We need the end wall that closes a steel box and carries its cover's hinge. Heights are from the underside of the box floor, distances across from the middle.

The wall stands on the floor at height 1.5, between sides 307 apart, and reaches the cover at 136.5. It is welded in, and the sides' lower corners are rounded inside. A welded brace backs it at height 117.5 to 120.

The cover turns on two strips of its own lip, each 1.5 thick and 4 high, centred 2.5 outside the wall's outer face at height 123, 99 to either side. Above each strip is a slot 28 long and 2.5 high. The cover must hook on and off when swung over to 180 degrees, with no loose pins. A push on the open cover loads each hinge point with about 120 N toward the box and 115 N down. Indoor use; 2,000 a year.

The cover's strips need something to turn in, and the cheapest bearing is the wall itself. Two tabs 26 wide are curled outward in notches in its top edge, so the hinge adds no pieces. The material is 1.5 mm DC01, soft enough to curl, cut by laser and bent.

Each curl has a 5 mm bore. The strip's diagonal is √(4² + 1.5²) = 4.3, so it turns freely. The curl covers 260 degrees and leaves a 2.9 mm mouth underneath, which admits the 1.5 strip edgewise when the cover is right over. A 26 tab in a 28 slot leaves 1 mm at each end. Where the curl leaves the wall, 5.2 mm from the strip's far end, 115 N gives about 115 x 5.2 / 9.75 = 61 MPa.

Reliefs of 2 mm beside each tab let it curl without tearing the wall. Flanges reaching 18 mm into the box lie against the sides for welding, and their lower corners are cut away to clear the bends there. Three 3.5 mm jig holes are cut near the sides, 145 from the middle. At 148 their edges would be only 0.75 mm from the flanges' bends, and bending would pull them oval; 145 leaves 3.75 mm, or 2.5 thicknesses. The jig's pins must stand at 145 too.

The part in CadQuery (millimetres):

```python
"""Hinge end."""

import math

import cadquery as cq

SHEET = 1.5
RELIEF = 2  # width of a bend relief
BOX_W = 310
BOX_H = 138
WALL_H = BOX_H - SHEET
END_FLANGE = 18
JIG_HOLE_D, JIG_HOLES = 3.5, [(145, 113), (145, 36), (-145, 25)]  # far enough from the bends to stay round
LIP = 17
HINGE_Y, HINGE_Z, HINGE_W, HINGE_R, HINGE_CURL = 99, 123, 26, 2.5, 260  # swung right over, the cover hooks into the curls


def polar(r, angle):
    """The point at radius r and an angle in degrees."""
    return r * math.cos(math.radians(angle)), r * math.sin(math.radians(angle))


def end_wall(t):
    width = BOX_W - 2 * SHEET
    height = WALL_H - SHEET
    side = (width - t) / 2
    inside = (
        cq.Workplane("XY", origin=(t, 0, SHEET))
        .box(END_FLANGE, width - 2 * t, height, centered=(False, True, False))
        .edges("|Z and <X")
        .fillet(t)
    )
    reliefs = (  # clears the body's bends
        cq.Workplane("YZ")
        .pushPoints([(side, SHEET), (-side, SHEET)])
        .rect(4 * t, 2 * SHEET)
        .extrude(END_FLANGE)
    )
    return (
        cq.Workplane("XY", origin=(0, 0, SHEET))
        .box(END_FLANGE, width, height, centered=(False, True, False))
        .edges("|Z and <X")
        .fillet(2 * t)
        .cut(inside)
        .cut(reliefs)
    )


jig_holes = cq.Workplane("YZ").pushPoints(JIG_HOLES).circle(JIG_HOLE_D / 2).extrude(SHEET)

notches = (
    cq.Workplane("XY", origin=(0, 0, HINGE_Z - RELIEF))
    .pushPoints([(0, HINGE_Y), (0, -HINGE_Y)])
    .box(2 * SHEET, HINGE_W + 2 * RELIEF, LIP, centered=(True, True, False))
)

# curled tab
tabs = (
    cq.Workplane("XZ", origin=(-HINGE_R, HINGE_Y, HINGE_Z))
    .moveTo(HINGE_R, -RELIEF)
    .lineTo(HINGE_R + SHEET, -RELIEF)
    .lineTo(HINGE_R + SHEET, 0)
    .threePointArc(polar(HINGE_R + SHEET, HINGE_CURL / 2), polar(HINGE_R + SHEET, HINGE_CURL))
    .lineTo(*polar(HINGE_R, HINGE_CURL))
    .threePointArc(polar(HINGE_R, HINGE_CURL / 2), (HINGE_R, 0))
    .close()
    .extrude(HINGE_W / 2, both=True)
    .mirror("XZ", union=True)
)

result = end_wall(SHEET).cut(jig_holes).cut(notches).union(tabs)
```
